This is the base of a small passenger multicopter's cabin: legs bolt on below, frames and shells stand on top. Datum: centre of its underside, x across, y aft, z up, in mm.

- Shells stand at z = 10 on an ellipse of half axes 81 x 177. One has a skirt, half axes 76.7 x 172.7, that drops 3 mm inside.
- Frame feet stand at z = 5, with M3 screws at (±42, −117) and (±65, 35). Each may pull up with 110 N.
- The cockpit floor also stands at z = 5, with M3 at (±63, −42) and (±63, 0).
- Legs: M4 from below at (±26, ±118) and (±40, ±126).
- Console: M3 from below at (±13, −158), heads flush.
- A foam block 107 x 123, centred at y = −21, enters from below. Its tray takes M3 at (±61, −62) and (±61, 18).
- The craft weighs 8.9 kg and lands at 0.7 m/s, outdoors.
- Five a year.

Legs, frames, floor, console and tray are all screwed to this plate, so I want metal threads and one accurate piece. I mill it from both sides out of 10 mm 6061 plate, then drill and tap it.

The full 10 mm is kept only in the rim, half axes 81 x 178 outside and 77 x 173 inside, which leaves the skirt 0.3 mm of room. A lip 4 mm thick runs on out to 85 x 182. Inside the rim the deck is 5 mm thick. An M3 screw there has 5 mm of thread, and 110 N over its 5 mm² is 22 MPa.

The opening for the foam is 114 x 132 mm, which leaves 3.5 mm at the sides and 4.5 mm at the ends. Its corners have a 3.2 mm radius, so a 6 mm cutter can make them. Four pockets where no screw lands go down to a 1.5 mm skin and save about 73 g. The console's holes are countersunk from below. A 1.5 mm groove runs under the lip, and the lower edge has a 1.5 mm chamfer.

The model, in FreeCAD:

```python
"""Belly plate. Heights here are the craft's: the underside, z = 0 in the brief, lies at z = 62."""

import FreeCAD as App
import Part
from FreeCAD import Vector

SIDES = (-1, 1)
M3_CLEAR = 3.4
M3_SINK = 6.8
CABIN_BOTTOM = 72
BELLY_Z, DECK_Z, STEP_Z, POCKET_Z = 62, 67, 68, 63.5
BELLY_RIM, BELLY_FOOT, BELLY_ROOM = (85, 182), (81, 178), (77, 173)  # half axes
BELLY_CHAMFER, BELLY_POCKET_R, BELLY_GROOVE_W, BELLY_GROOVE_DEPTH = 1.5, 7, 1.5, 1
BELLY_POCKETS = [(0, 81, 108, 46), (0, 149, 50, 26), (0, 121, 32, 22), (0, -118, 26, 36)]  # x, y, width, length
BAY_W, BAY_L, BAY_Y, BAY_R = 114, 132, -21, 3.2  # opening under the battery bay
TRAY_SCREWS = [(s * 61, y) for s in SIDES for y in (-62, 18)]
LEG_Y = 103
LEG_SPLAY = 30
LEG_SCREWS = (30, 46)
ROOF_SCREW = (45.5, 35)
BULKHEAD_FOOT_X = 65
HOOP_SCREWS = [(s * 42, -117) for s in SIDES]
FLOOR_SCREWS = [(s * 63, y) for s in SIDES for y in (-42, 0)]
CONSOLE_SCREWS = [(s * 13, -158) for s in SIDES]
LEGS = [
    App.Placement(Vector(0, t * LEG_Y, 0), App.Rotation(Vector(0, 0, 1), t * (90 - s * (90 - LEG_SPLAY))))
    for t in SIDES
    for s in SIDES
]
LEG_HOLES = [tuple(leg.multVec(Vector(u, 0, 0)))[:2] for u in LEG_SCREWS for leg in LEGS]
BULKHEAD_SCREWS = [(s * BULKHEAD_FOOT_X, ROOF_SCREW[1]) for s in SIDES]


def elliptic_plate(half_axes, z, height):
    a, b = half_axes
    curve = Part.Ellipse(Vector(0, b, z), Vector(-a, 0, z), Vector(0, 0, z))
    return Part.Face(Part.Wire(curve.toShape())).extrude(Vector(0, 0, height))


def rounded_box(x, y, z, width, length, height, radius):
    box = Part.makeBox(width, length, height, Vector(x - width / 2, y - length / 2, z))
    return box.makeFillet(radius, [e for e in box.Edges if e.BoundBox.ZLength > height / 2])


FRAME_SCREWS = HOOP_SCREWS + BULKHEAD_SCREWS
BELLY_THREADS = TRAY_SCREWS + FLOOR_SCREWS + FRAME_SCREWS

foot = elliptic_plate(BELLY_FOOT, BELLY_Z, STEP_Z - BELLY_GROOVE_W - BELLY_Z)
foot = foot.makeChamfer(BELLY_CHAMFER, [e for e in foot.Edges if e.CenterOfMass.z < BELLY_Z + 0.01])
groove_core = elliptic_plate([v - BELLY_GROOVE_DEPTH for v in BELLY_FOOT], STEP_Z - BELLY_GROOVE_W, BELLY_GROOVE_W)
rim = elliptic_plate(BELLY_RIM, STEP_Z, CABIN_BOTTOM - STEP_Z)
part = foot.fuse(groove_core).fuse(rim).removeSplitter()
part = part.cut(elliptic_plate(BELLY_ROOM, DECK_Z, 10))

cutters = [rounded_box(x, y, POCKET_Z, width, length, 10, BELLY_POCKET_R) for x, y, width, length in BELLY_POCKETS]
cutters.append(rounded_box(0, BAY_Y, BELLY_Z, BAY_W, BAY_L, 10, BAY_R))
cutters += [Part.makeCylinder(1.5, 10, Vector(x, y, BELLY_Z)) for x, y in BELLY_THREADS]
cutters += [Part.makeCylinder(2, 10, Vector(x, y, BELLY_Z)) for x, y in LEG_HOLES]
for x, y in CONSOLE_SCREWS:
    base = Vector(x, y, BELLY_Z)
    hole = Part.makeCylinder(M3_CLEAR / 2, 6, base)
    sink = Part.makeCone(M3_SINK / 2, M3_CLEAR / 2, (M3_SINK - M3_CLEAR) / 2, base)
    cutters.append(hole.fuse(sink))

result = part.cut(cutters)
Part.show(result)
```
